The head of a small robot arm hangs from the wrist's pitch axis and carries the servo that rolls the tool. This piece is its frame. Forward and down count from the pitch axis, sideways from the roll axis, which lies 25.5 mm forward. The roll servo stands shaft down, its case 22.8 x 12.2 mm and 19.5 to 42.3 mm forward; its ears rest 16.5 mm down, with M2 screws 17.0 and 44.8 mm forward. On the left, a 4 x 10 x 4 mm flanged bearing turns on the pitch axis, its flange seated 10.2 mm out. On the right, the pitch servo's mount is held by two M2 studs, 10.7 and 18.5 mm forward and 9.8 mm down, on a face 10.2 mm out. The forearm's tip, 12 mm wide, moves between the two sides. The pitch servo's neck, 11.4 mm across, reaches in along the pitch axis to 7.7 mm out on the right. The pitch servo stalls at 0.2 N m. Annual need: 1,000.

Servo, bearing and mount lie on three sides of a box, so one folded channel joins them. It is 2 mm 5052-H32, laser-cut, with both walls bent up, then tapped and reamed.

The channel is 20.4 mm wide outside. Its floor has a 23.4 mm long window, which leaves the roll servo's case 0.3 mm at each end; the ears rest on the strips in front and behind, each with an M2 thread. Beside the window part of each bend is left standing as a lip, which stiffens the walls where the floor is missing.

Only the left wall rises to the pitch axis. Its round end, 7.3 mm in radius, holds the bearing in a 9.99 mm seat reamed after bending. The right wall stops 6.2 mm below the axis and has two M2 threads for the mount's studs. At stall the studs, 7.8 mm apart, share 0.2 / 0.0078 = 26 N as a couple.

The model, in CadQuery:

```python
"""Cradle. A channel round the roll servo; its left wall rises to the wrist bearing.

x runs to the rear, y to the right and z up. The pitch axis is at x = 0, z = 0; the roll axis is at x = -25.5, y = -18.2.
"""

import math
import cadquery as cq

SHEET = 2
ZONE = 2 * SHEET  # what a bend takes of each leg, at an inside radius of one thickness
LIP_ARC = (0, 40)  # the part of a bend that a window leaves standing
M2, M25, M3, M4 = 2, 2.5, 3, 4  # thread sizes; only M2 is tapped in this part
FREE = {M2: 2.2, M25: 2.7, M3: 3.2, M4: 4.3}  # clearance holes
COLLAR = 2
PIVOT_BEARING = (4, 10, 4, 11.6, 0.8)  # MF104ZZ: bore, outside, width, flange, flange width
PRESS, LEAD_IN = 0.01, 0.3  # interference and chamfer of the bearings' seats
PIVOT_FIT = PIVOT_BEARING[1] - PRESS
MICRO_L = 22.8
MICRO_END = 6
MICRO_MID = MICRO_END - MICRO_L / 2
MICRO_PITCH = 27.8
MICRO_HOLES = [(MICRO_MID + i * MICRO_PITCH / 2, 0) for i in (1, -1)]
PIVOT_BOSS = 7.3
FORE_L = -23.2
CRADLE_L = FORE_L - COLLAR - PIVOT_BEARING[2] + PIVOT_BEARING[4]
CRADLE_R = -8
CRADLE_Y = (CRADLE_L + CRADLE_R) / 2
CRADLE_Z = -18.5
CRADLE_BENDS = [(-52.4, -42.6), (-19.2, -9)]
CRADLE_NOSE = [(-52.4, -14.5), (-52.6, -10.6, 1), (-49.2, -7.5, 1)]
CRADLE_LEFT = [(-25.8, -7.5, 1), (-23.4, -10.4, 1), (-9.6, -10.4, 2), (-9.8, -2.6, 2), (-13.7, 3.2, 2), (-13.9, 10.2, 1), (-8.6, 10.2, 2), (-3, 6.6), (3, -6.6), (-1, -8.5, 2), (-6, -14, 1)]
CRADLE_RIGHT = [(-25, -7.5, 1), (-23, -6.2, 1), (-7.2, -6.2, 1.5), (-6, -12, 1.5)]
CRADLE_HOLE, CRADLE_SLOT = (-10.6, 6.3), (-45.3, -10.8)  # the slot is a thickness clear of the bend
MOUNT_SCREWS = [(-18.5, -9.8), (-10.7, -9.8)]
ROLL_X = -25.5


def outline(plane, rows):
    """A closed outline through the rows, each corner rounded to its radius. The first corner is sharp."""
    points = [cq.Vector(row[0], row[1], 0) for row in rows]
    path = plane.moveTo(*rows[0][:2])
    for k, row in enumerate(rows[1:], 1):
        if len(row) < 3:
            path = path.lineTo(*row)
            continue
        p = points[k]
        a = (points[k - 1] - p).normalized()
        b = (points[(k + 1) % len(rows)] - p).normalized()
        half = math.acos(a.dot(b)) / 2
        run = row[2] / math.tan(half)
        start, end = p + a * run, p + b * run
        middle = p + (a + b).normalized() * (run * (1 - math.sin(half)) / math.cos(half))
        path = path.lineTo(start.x, start.y).threePointArc((middle.x, middle.y), (end.x, end.y))
    return path.close()


def side(y):
    """The sketch plane of a side plate whose right face lies at y."""
    return cq.Workplane("XZ", origin=(0, y, 0))


def bend(y, way, span, arc=(0, 90)):
    """A right-angled bend between the floor and the side plate whose outer face lies at y and looks along way. Inside radius one thickness."""
    def ray(angle, radius):
        turn = math.radians(angle)
        return (y + way * (radius * math.cos(turn) - ZONE), CRADLE_Z + ZONE - radius * math.sin(turn))

    start, end = span
    first, middle, last = arc[0], sum(arc) / 2, arc[1]
    return (
        cq.Workplane("YZ", origin=(start, 0, 0))
        .moveTo(*ray(first, SHEET))
        .threePointArc(ray(middle, SHEET), ray(last, SHEET))
        .lineTo(*ray(last, 2 * SHEET))
        .threePointArc(ray(middle, 2 * SHEET), ray(first, 2 * SHEET))
        .close()
        .extrude(end - start)
    )


(front, a), (b, rear) = CRADLE_BENDS
tangent, near, far = CRADLE_Z + ZONE, CRADLE_L + ZONE, CRADLE_R - ZONE

floor = (
    outline(
        cq.Workplane("XY", origin=(0, 0, CRADLE_Z)),
        [(a, near), (a, far), (front, far), (front - 1.5, far - 1.5, 1), (front - 1.5, near + 1.5, 1), (front, near)],
    )
    .moveTo((b + rear) / 2, CRADLE_Y)
    .rect(rear - b, far - near)
    .pushPoints([(ROLL_X + u, CRADLE_Y) for u, _ in MICRO_HOLES])
    .circle(M2 / 2)
    .extrude(SHEET)
)

left_plate = (
    outline(side(CRADLE_L + SHEET), [*CRADLE_NOSE, *CRADLE_LEFT, (rear, tangent)])
    .pushPoints([CRADLE_HOLE])
    .circle(FREE[M3] / 2)
    .pushPoints([CRADLE_SLOT])
    .slot2D(5.5, FREE[M3])
    .extrude(SHEET)
    .union(side(CRADLE_L + SHEET).circle(PIVOT_BOSS).extrude(SHEET))
)

right_plate = (
    outline(side(CRADLE_R), [*CRADLE_NOSE, *CRADLE_RIGHT, (rear, tangent)])
    .pushPoints(MOUNT_SCREWS)
    .circle(M2 / 2)
    .pushPoints([CRADLE_SLOT])
    .slot2D(5.5, FREE[M3])
    .extrude(SHEET)
)

cradle = floor
for y, way, plate in ((CRADLE_L, -1, left_plate), (CRADLE_R, 1, right_plate)):
    for span in CRADLE_BENDS:
        cradle = cradle.union(bend(y, way, span))
    cradle = cradle.union(plate).union(bend(y, way, (a + SHEET, b - SHEET), LIP_ARC))

# Reamed through the plate, with a lead-in on the side of the bearing's flange.
cradle = (
    cradle.copyWorkplane(side(CRADLE_L))
    .pushPoints([(0, 0)])
    .cskHole(PIVOT_FIT, PIVOT_FIT + 2 * LEAD_IN, 90, depth=SHEET)
)

result = cradle
```
